Owners of our robot vacuum must get its two rollers out by hand to cut off hair. This piece closes the rollers' idle end from below; 50,000 a year.

x aft, y right, z up from the floor. The rollers' square bearing caps, 11 mm, are centred at x 10, z 14.5 and x 50, z 25.5, in slots open downward (y -97.2 to -94.6). The shafts end at y -99. The ABS housing's lower rim is at z 6, x 6.7 to 75. Its end wall lies from y -103.8 to -105.5, with a window at x 55.7 to 70.3, z 11.85 to 17, and a notch below it, x 55 to 71, up to z 8.4. At the front it has a pocket: x -11 to -4.2, z 12.9 to 16, outboard of y -97.3.

Lifted, the rollers weigh under 1 N here. The cleaner crosses 5 mm strips, and nothing may come lower than z 4. Side slides are fine in the tool, lifters aren't.

It should open with one finger and leave no loose screw, so it hooks in at the front and snaps shut at the rear. The load is tiny, and ABS is springy enough for the latch.

The body is a 2 mm plate under the rim, 78 x 15 mm. Its front rises from z 4 to 9.3, so a 5 mm strip lifts it instead of catching it. A toe reaches 5 mm ahead of the plate into the housing's pocket.

At the rear a folded spring, 14 mm wide, stands up inside and comes down again along the end wall. The fold gives it length within a low height. Its square barb reaches 0.9 mm into the window and can't slip out under load; a tab in the notch presses it free.

A post stands 0.1 mm under each cap. Behind each shaft an upright with a sloped top limits end play to 0.4 mm. The inside of the fold is open downward, so a blade in the mould forms it, and a slide forms the barb.

The model, in OpenSCAD:

```openscad
// End holder.

$fn = 96;
eps = 0.01;

WALL = 2;
DRAFT = 0.7;
SHUT_OFF_DRAFT = 3.2;  // of an edge along which the mould's halves shut on each other
HEAD_X = [-10, 75];
HEAD_Y = 105.5;
HEAD_Z = [4, 61];
RUBBER_AXIS = [10, 14.5];
BRISTLE_AXIS = [50, 25.5];
HOLDER_Y = -90.5;
SKID = [[-3, 9.3], [5.8, 4], [71, 4], [75, 5.2]];  // the holder's underside
PARTITION_Y = [-97.2, -94.6];
CAP = 11;
SHAFT_Y = [-99, 78];
// the holder hooks in at the front and latches at the rear
TOE_Y = [-103.2, -97.5];
TOE_Z = 13;
CATCH_X = [56, 70];
CATCH_Z = 12;
TAB_Z = 8;

z0 = HEAD_Z[0];
floor_z = z0 + WALL;
front = SKID[0][0];
low = SKID[0][1];

function arc(centre, r, a0, a1, n = $fn / 2) =
    [for (i = [0:n]) let (a = a0 + (a1 - a0) * i / n) centre + r * [cos(a), sin(a)]];

// A block that has its full size at the bottom and narrows by the draft toward the top.
module block(x, y, z, draft = DRAFT) {
    w = abs(x[1] - x[0]);
    d = abs(y[1] - y[0]);
    h = z[1] - z[0];
    taper = 2 * h * tan(draft);
    translate([(x[0] + x[1]) / 2, (y[0] + y[1]) / 2, z[0]])
        linear_extrude(height = h, scale = [1 - taper / w, 1 - taper / d])
            square([w, d], center = true);
}

// outlines in (x, z); its heights are -y
module side(h0, h1) {
    rotate([90, 0, 0])
        translate([0, 0, h0])
            linear_extrude(height = h1 - h0)
                children();
}

// outlines in (y, z); its heights are x
module front(h0, h1) {
    rotate([90, 0, 90])
        translate([0, 0, h0])
            linear_extrude(height = h1 - h0)
                children();
}

module catch_room() {
    block(CATCH_X, [-110, -90], [z0, 24], SHUT_OFF_DRAFT);
}

module skid() {
    side(-HOLDER_Y, HEAD_Y)
        polygon(concat(SKID, [[HEAD_X[1], floor_z], [6.4, floor_z], [front, low + 2.3]]));
}

module toe() {
    intersection() {
        side(90, 110)
            polygon([
                [front, low + 1], [front + 2.7, low - 0.5],
                [front + 2.5, TOE_Z + 2.1], [-7, TOE_Z + 2.1],
                [-8, TOE_Z + 1.4], [-8, TOE_Z + 0.1], [front - 0.1, TOE_Z + 0.1]
            ]);
        block([-20, 20], TOE_Y, [low - 1, 20], SHUT_OFF_DRAFT);
    }
}

// a post under each bearing cap, and a stop with a lead-in at each shaft's end
module post(axis) {
    x = axis[0];
    z = axis[1];
    stop = SHAFT_Y[0] - 0.4;
    post_z = [floor_z - 0.5, z - CAP / 2 - 0.1];

    block([x - 3.5, x + 3.5], PARTITION_Y, post_z);
    block([x - 0.8, x + 0.8], [stop - 1, PARTITION_Y[1] - 1], post_z);
    intersection() {
        front(x - 4, x + 4)
            polygon([
                [stop + 0.25, floor_z - 0.5], [stop, z + 1.5],
                [stop - 1.3, z + 4.5], [stop - 2, z + 4.5],
                [stop - 2.3, floor_z - 0.5]
            ]);
        block([x - 3, x + 3], [-110, -90], [floor_z - 0.5, 40]);
    }
}

// a folded spring whose square barb lies in the housing's end wall; its tab is pressed in with about 5 N
module spring() {
    fold = [-100.2, 19];
    intersection() {
        front(50, 80)
            polygon(concat(
                [[-97, z0]],
                arc(fold, 3, 0, 180),
                [
                    [-103.25, CATCH_Z + 4.4], [-104.65, CATCH_Z + 0.6],
                    [-104.7, CATCH_Z], [-103.4, CATCH_Z],
                    [-103.4, TAB_Z], [-HEAD_Y + 0.1, TAB_Z],
                    [-HEAD_Y, z0], [-101.9, z0]
                ],
                arc(fold, 1.5, 180, 0),
                [[-98.5, z0]]
            ));
        catch_room();
    }
}

module end_holder() {
    difference() {
        union() {
            skid();
            toe();
            for (axis = [RUBBER_AXIS, BRISTLE_AXIS])
                post(axis);
        }
        // room for the spring in the floor
        translate([CATCH_X[0] - 0.6, -110, z0 - eps])
            cube([CATCH_X[1] - CATCH_X[0] + 1.2, 110 - 98.5, WALL + 2 * eps]);
    }
    spring();
}

end_holder();
```
